This bar carries 400 A from a plug's left busway stab to its switch jaw. In mm: x left of the plug's centre, y back from the jaw's centre, z down from the switch base's face.
- Base: M6 bolts come down through it at x 102.5 and 127.5, y 33.
- Jaw: bolts on below with M6 at x 115, y ±11.
- Stab: two fingers pinch this bar and a 6.35 mm thick bus bar, both upright at x 46. M6 at y 142, z 36 and 58. The bus bar starts at y 215.
- Grooves 7.55 wide and 51.5 high, centred at z 47, can brace the end from y 153.
- Air: 25.4 to the middle phase, with corners at (42, 70) and (27, 98), and to an earthed window at y 115 (x to 122, z -28 to 98).
- A 50 kA fault pushes it sideways.
- 1,000 a year, 40 °C.

The jaw wants a flat bar and the stab an upright one, so the bar runs flat under the base and is folded down once. Its end then lies in the bus bar's plane. It is also 6.35 mm thick, so the stab's fingers sit parallel on both.

It is half-hard copper, laser cut and bent to an 8 mm inside radius, over one thickness. Epoxy covers all but the joints.

At the jaw it is 38 mm wide. The two tapped M6 holes for the base leave 26 x 6.35 = 165 mm², so 400 A gives 2.4 A/mm², the highest along the bar.

From there it slants inward to pass the window. It keeps about 26 mm of air to the middle phase, and 26 mm from its lower edge to the window's.

The upright end is 50 mm high, and its last 22 mm sit in the grooves, with 0.6 mm a side at the mouth. They hold it when a fault pushes.

CAD program (OpenSCAD, mm):

```openscad
// Left line bar, drawn where it sits in the plug: x runs to the right from the plug's centre, so the bar lies at minus x.
// y runs back, with the jaw's centre at 350. z runs up, with the switch base's face at 431.

$fn = 96;

eps = 0.1;

T = 2;
BACK = 466;
TOP = 475;
CEILING = TOP - T;
CLEAR = 6.6;
POLES = [-115, 0, 115];
STABS = [-46, 0, 46];
BAR_W = 38;
BAR_T = 6.35;  // as thick as the bus bars and the UL 248-12 Class R fuse blades
BAR_R = 8;
CLIP_W = 44;
CLIP_BOLTS = [-11, 11];
BAR_BOLTS = [-12.5, 12.5];
STAND = 42;
BASE_Z = CEILING - STAND;
PIVOT_X = 235;
SPAN = 115;
JAW_Y = PIVOT_X + SPAN;
LINE_BOLT_Y = 383;
RISER_W = 32;
STAB_Y = BACK + 26;
STAB_Z = 384;
TAB_W = 50;

function arc(c, r, from, to, n = 24) =
    [for (i = [0:n]) let (a = from + (to - from) * i / n) c + r * [cos(a), sin(a)]];

// Section of the fold, in x and z: from the flat bar, around the bend and down to the stab.
module fold_section(way, x, z) {
    c = [x + way * (BAR_R + BAR_T / 2), z - BAR_R - BAR_T / 2];
    side = way < 0 ? 0 : 180;
    polygon(concat(
        [[x + way * 20, z + BAR_T / 2]],
        arc(c, BAR_R + BAR_T, 90, side),
        [[x - way * BAR_T / 2, STAB_Z], [x + way * BAR_T / 2, STAB_Z]],
        arc(c, BAR_R, side, 90),
        [[x + way * 20, z - BAR_T / 2]]
    ));
}

// Runs flat from its jaw, and is folded down on edge, like the bus bar, for its stab. Epoxy covers all but the joints.
module line_bar(way, pole, stab, riser, plan) {
    x = way * stab;
    z = BASE_Z - BAR_T / 2;
    w = BAR_W / 2;
    start = JAW_Y - CLIP_W / 2;
    points = concat(
        [[pole - w, start]],
        plan[0],
        [[stab + 15, riser + RISER_W], [stab + 27, riser + RISER_W]],
        plan[1],
        [[pole + w, start]]
    );

    difference() {
        union() {
            translate([0, 0, BASE_Z - BAR_T])
                linear_extrude(BAR_T)
                    polygon([for (p = points) [way * p[0], p[1]]]);

            translate([0, riser + RISER_W, 0])
                rotate([90, 0, 0])
                    linear_extrude(RISER_W)
                        fold_section(way, x, z);

            translate([x - BAR_T / 2, riser, STAB_Z - TAB_W / 2])
                cube([BAR_T, STAB_Y + 33 - riser, TAB_W]);
        }

        for (v = CLIP_BOLTS)
            translate([way * pole, JAW_Y + v, z])
                cylinder(d = CLEAR, h = BAR_T + 2 * eps, center = true);

        for (u = BAR_BOLTS)
            translate([way * pole + u, LINE_BOLT_Y, z])
                cylinder(d = 6, h = BAR_T + 2 * eps, center = true);

        for (v = CLIP_BOLTS)
            translate([x, STAB_Y, STAB_Z + v])
                rotate([0, 90, 0])
                    cylinder(d = CLEAR, h = BAR_T + 2 * eps, center = true);
    }
}

way = -1;

line_bar(way, POLES[2], STABS[2], 468, [
    [[96, 393], [61, 445]],
    [[93, 472], [93, 460], [134, 400]]
]);
```
